Inside the clear tube of an all-round camera, light from the far wall crosses the axis and shows up as ghosts in the mirror above. Design a thin stop that hangs on the axis and catches it. It fixes to the mirror's lowest point, a flat 5 mm across with an M3 thread 7 mm deep. The camera looks up from a viewpoint 92 mm below that flat, and the stop must cover no more of the picture than the flat already does. The tube's floor is 80 mm below the flat. There is no load but its own weight and the robot's jolts. We build six a year.

The stop should be as long as the tube allows, and hidden behind the flat as the camera sees it. The lines of sight to the flat's edge close in on the viewpoint: 70 mm down, only 2.5 x 22 / 92 = 0.6 mm of radius is left.

So the needle is 70 mm long, which leaves 10 mm to the floor. It starts 4 mm thick, stays so for 10 mm, and then tapers over 60 mm to a tip of 1 mm. At the shoulder its radius is 2 mm where 2.2 mm is allowed, and at the tip 0.5 mm where 0.6 mm is.

It is turned from 6061 and anodised black. Such a thin rod would bend away from the tool, so the taper is cut a short length at a time, close to the collet. The M3 stud is 6 mm long, with a relief groove at its root so that the shoulder seats flat on the mirror.

The model, in CadQuery:

```python
"""Needle. Stops reflections from the inside of the tube."""

import cadquery as cq

NEEDLE_D, NEEDLE_TIP, NEEDLE_L, NEEDLE_TAPER, NEEDLE_STUD, NEEDLE_RELIEF = 4, 1, 70, 60, 6, 1.5


def turned(*outline):
    """Revolves an outline of (radius, z) about z."""
    return cq.Workplane("XZ").polyline(outline).close().revolve(360, (0, 0), (0, 1))


r = NEEDLE_D / 2
needle = turned(
    (0, -NEEDLE_L),
    (NEEDLE_TIP / 2, -NEEDLE_L),
    (r, NEEDLE_TAPER - NEEDLE_L),
    (r, 0),
    (1.15, 0),
    (1.15, NEEDLE_RELIEF),
    (1.5, NEEDLE_RELIEF),
    (1.5, NEEDLE_STUD - 0.4),
    (1.1, NEEDLE_STUD),
    (0, NEEDLE_STUD),
)

result = needle
```
